An open guard surrounds the telescoping leg of a lifting suit, and this is its lower half. Stations run down the leg axis from the joint with the upper half. That half ends in 19 mm bars at (44, ±26) and (-48, ±33) and 15 mm bars at (11, ±46) and (-43, ±37), as (forward, sideways) in mm. Pegs of 6 x 8 mm stand out of it at (43.7, ±26) and (-49.6, ±32.5). Inside run a 75 mm tube and, from station 173, an 88 mm collar with M5 threads at station 198, at 0°, 120° and 240° from the front. A loose key in the collar, at station 192, is 16 mm wide, with its flat top 43.4 mm from the axis, and must be kept in. A bellows starts at 223. The guard takes knocks, on either leg, and stays within 65 mm to each side. Twenty a year.

A lattice guards the leg and leaves it open to view and to air. With bars that meet at odd angles, sintering in PA12 is the direct way, as no mould or weld jig is needed for 20 a year. The piece is then painted yellow.

The main bars are 19 mm and the braces 15 mm, to carry on those of the upper half. Balls 2 mm thicker than the main bars fill each node, so no gap is left between the bars' ends. They reach 10.5 mm from the node, while two main bars at right angles part at 13.4 mm, so the inner corners stay sharp, and a hard knock would start a crack there first. These corners must get fillets of 3 mm, added before the bores are cut.

The lattice runs down to one ring, 18 mm high, with a bore of 88.6 mm for the collar. Three M5 button screws hold it. Their heads stand 2.75 mm proud on 13 mm bosses, open to knocks, as the 11 mm cuts round them meet no material. The bosses must grow to 16 mm and reach 4 mm further out, so that the cuts sink the heads. The ring also passes over the key, with 0.9 mm of room at its middle and 0.17 mm at its edges, which reach 44.13 mm radius, so the key needs no fastener.

At the joint, four sockets of 6.5 mm take the pegs with 0.5 mm of play, which leaves room for glue and for the scatter of sintered parts. Left and right are alike, so one shape serves both legs.

The model, in OpenSCAD:

```openscad
// Lower thigh cage. z runs down the leg and x forward; the joint with the upper half, station 0, lies at z = 324.

$fn = 96;
eps = 0.01;

CLEAR_M5 = 5.5;
COLLAR_X = [497, 562];
OUTER_TUBE_D = 75;
GUIDE_D = 88;
TUBE_BOLT_ANGLES = [0, 120, 240];
BOTTOM_BOLTS_X = 522;
TUBE_BORE = OUTER_TUBE_D + 0.6;
RING_BORE = GUIDE_D + 0.6;
SEAT_R = 54;  // radius under the screw heads
THICK = 19;
THIN = 15;

// down the leg, forward, to both sides
front = [302, 45, 25];
side = [308, 2, 51];
rear = [308, -44, 34];
shin = [380, 41, 28];
calf_side = [366, -42, 45];
calf = [412, -73, 26];
low_front = [506, 38, 28];
low_side = [506, 4, 50];
low_rear = [510, -50, 27];

THIGH_NODES = [shin, calf_side, calf, low_front, low_side, low_rear];
THIGH_RAILS = [[front, shin, low_front], [rear, calf, low_rear, low_side, low_front]];
THIGH_BRACES = [[side, shin], [rear, calf_side, low_side], [calf_side, calf], [shin, low_side]];
THIGH_TIES = [calf, low_rear];

CAGE_SEAM = 324;  // two halves that fit the sintering room
PEG_D = 6;
PEG_LENGTH = 8;
PEG_PLAY = 0.5;

function place(p) = [p[1], p[2], p[0]];

module both_sides() {
    children();
    mirror([0, 1, 0]) children();
}

// A place on a cylinder about Z, looking outward.
module radial(radius, angle, z)
    rotate([0, 0, angle]) translate([radius, 0, z]) rotate([0, 90, 0]) children();

module rod(d, z0, z1)
    translate([0, 0, z0]) cylinder(d = d, h = z1 - z0);

module strut(a, b, d) {
    v = b - a;
    translate(a)
        rotate([0, acos(v[2] / norm(v)), atan2(v[1], v[0])])
            cylinder(d = d, h = norm(v));
}

module chains(list, d)
    for (chain = list, i = [0 : len(chain) - 2])
        strut(place(chain[i]), place(chain[i + 1]), d);

// Lattice of solid bars round the leg, alike on both sides.
module lattice() {
    both_sides() {
        for (node = THIGH_NODES)
            translate(place(node)) sphere(d = THICK + 2);
        chains(THIGH_RAILS, THICK);
        chains(THIGH_BRACES, THIN);
    }
    for (node = THIGH_TIES) {
        p = place(node);
        strut([p[0], -p[1], p[2]], p, THIN + 1);
    }
}

module thigh_cage()
    difference() {
        union() {
            lattice();
            rod(RING_BORE + 10, BOTTOM_BOLTS_X - 9, BOTTOM_BOLTS_X + 9, $fn = 192);
            for (angle = TUBE_BOLT_ANGLES)
                radial(SEAT_R, angle, BOTTOM_BOLTS_X) rod(13, -9, 0);
        }
        rod(TUBE_BORE, CAGE_SEAM - 50, COLLAR_X[0], $fn = 192);
        rod(RING_BORE, COLLAR_X[0] - 2, COLLAR_X[1], $fn = 192);
        for (angle = TUBE_BOLT_ANGLES)
            radial(SEAT_R, angle, BOTTOM_BOLTS_X) {
                rod(CLEAR_M5, -14, 1);
                rod(11, -eps, 20);
            }
    }

// Four pegs stand in the seam, in the rails that cross it.
module cage_pegs(play)
    both_sides()
        for (rail = [[front, shin], [rear, calf]]) {
            a = rail[0];
            b = rail[1];
            at = a + (b - a) * ((CAGE_SEAM + PEG_LENGTH / 2 - a[0]) / (b[0] - a[0]));
            translate([at[1], at[2], 0])
                rod(PEG_D + play, CAGE_SEAM - 1, CAGE_SEAM + PEG_LENGTH + play);
        }

difference() {
    thigh_cage();
    translate([-150, -150, CAGE_SEAM - 100]) cube([300, 300, 100]);
    cage_pegs(PEG_PLAY);
}
```
